On each arm of a toy robot, six barrels, 7.9 mm across, stand in a ring on this hub, which sits on a fixed cross axle, 4.7 mm over the tips with 1.8 mm arms, and must not turn on it. The barrels' axes lie 8 mm from the hub's, evenly spaced with the first 15° round from an arm of the axle, and each is held by a 4.97 mm friction pin with a 6 mm collar and a 5.3 mm bead that needs room in the last 0.8 mm of its hole. The barrels begin 4.1 mm in front of the hub's middle plane and a gear 4.1 mm behind it; a soft tyre, 7.4 mm wide with a 23.4 mm bore, goes round it and needs 2 to 3 % of stretch to stay on. Pins go in with 25 N and come out with 30 N, use is indoors, and 120,000 are needed a year.

The tyre settles the diameter: 24 mm stretches a 23.4 mm bore by 2.6 %. The gap between barrels and gear settles the thickness at 7.8 mm, with 0.2 mm free on each side.

Six 4.9 mm holes on the 8 mm radius lie 8 mm apart, so 3.1 mm of plastic remains between neighbours and 1.55 mm out to the rim. Each has a recess at both faces, 6.2 mm across and 0.8 mm deep, for collar and bead. The cross hole in the middle is 0.06 mm tight at its waist and holds the hub on the axle.

I leave the disc solid between the holes. They already take out much of it, and the tyre and barrels hide most of its surface, so slight sinks do not matter. It is moulded in ABS between two plates, with the rim tapering by 0.6° from mid-height.

The part in CadQuery (millimetres):

```python
"""Cannon wheel."""

import math
import cadquery as cq

U = 8
DRAFT = 0.6
SLOPE = math.tan(math.radians(DRAFT))
BEAM_H = 7.8
HOLE, RECESS, RECESS_DEEP, LEAD_IN = 4.9, 6.2, 0.8, 0.3
AXLE, AXLE_ARM, AXLE_TIGHT = 4.7, 1.8, 0.06
CANNON_D = 24
BARRELS = 6
BARREL_CLOCK = 15


def pin_hole():
    """The standard pin hole along Z, with a recess at each mouth."""
    neck = BEAM_H / 2 - RECESS_DEEP
    upper = [
        (HOLE / 2, neck - LEAD_IN),
        (HOLE / 2 + LEAD_IN / 3, neck),
        (RECESS / 2 - 0.02, neck),
        (RECESS / 2, U / 2),
        (0, U / 2),
    ]
    lower = [(x, -z) for x, z in reversed(upper)]
    return (
        cq.Workplane("XZ")
        .polyline(upper + lower)
        .close()
        .revolve(360, (0, 0, 0), (0, 1, 0))
    )


def cross(plane, grow=0.0):
    """The section of a cross axle, drawn on the given workplane."""
    r = (AXLE + grow) / 2
    a = (AXLE_ARM + grow) / 2
    b = math.sqrt(r**2 - a**2)
    return (
        plane.moveTo(b, -a)
        .threePointArc((r, 0), (b, a))
        .lineTo(a, a)
        .lineTo(a, b)
        .threePointArc((0, r), (-a, b))
        .lineTo(-a, a)
        .lineTo(-b, a)
        .threePointArc((-r, 0), (-b, -a))
        .lineTo(-a, -a)
        .lineTo(-a, -b)
        .threePointArc((0, -r), (a, -b))
        .lineTo(a, -a)
        .close()
    )


def cross_hole(length=U):
    """A through hole along Z that grips a cross axle at its waist."""
    depth = length / 2
    waist = cross(cq.Workplane("XY"), -AXLE_TIGHT)
    mouth = cross(waist.workplane(offset=depth), 2 * SLOPE * depth - AXLE_TIGHT)
    return mouth.loft().mirror("XY", union=True)


def make_cannon_wheel():
    rim = CANNON_D / 2
    end = rim - SLOPE * BEAM_H / 2
    wheel = (
        cq.Workplane("XZ")
        .polyline([
            (0, -BEAM_H / 2),
            (end, -BEAM_H / 2),
            (rim, 0),
            (end, BEAM_H / 2),
            (0, BEAM_H / 2),
        ])
        .close()
        .revolve(360, (0, 0, 0), (0, 1, 0))
    )
    barrel = pin_hole().val()
    barrels = (
        cq.Workplane("XY")
        .polarArray(U, BARREL_CLOCK, 360, BARRELS)
        .eachpoint(lambda loc: barrel.moved(loc))
    )
    return wheel.cut(barrels).cut(cross_hole())


result = make_cannon_wheel()
```
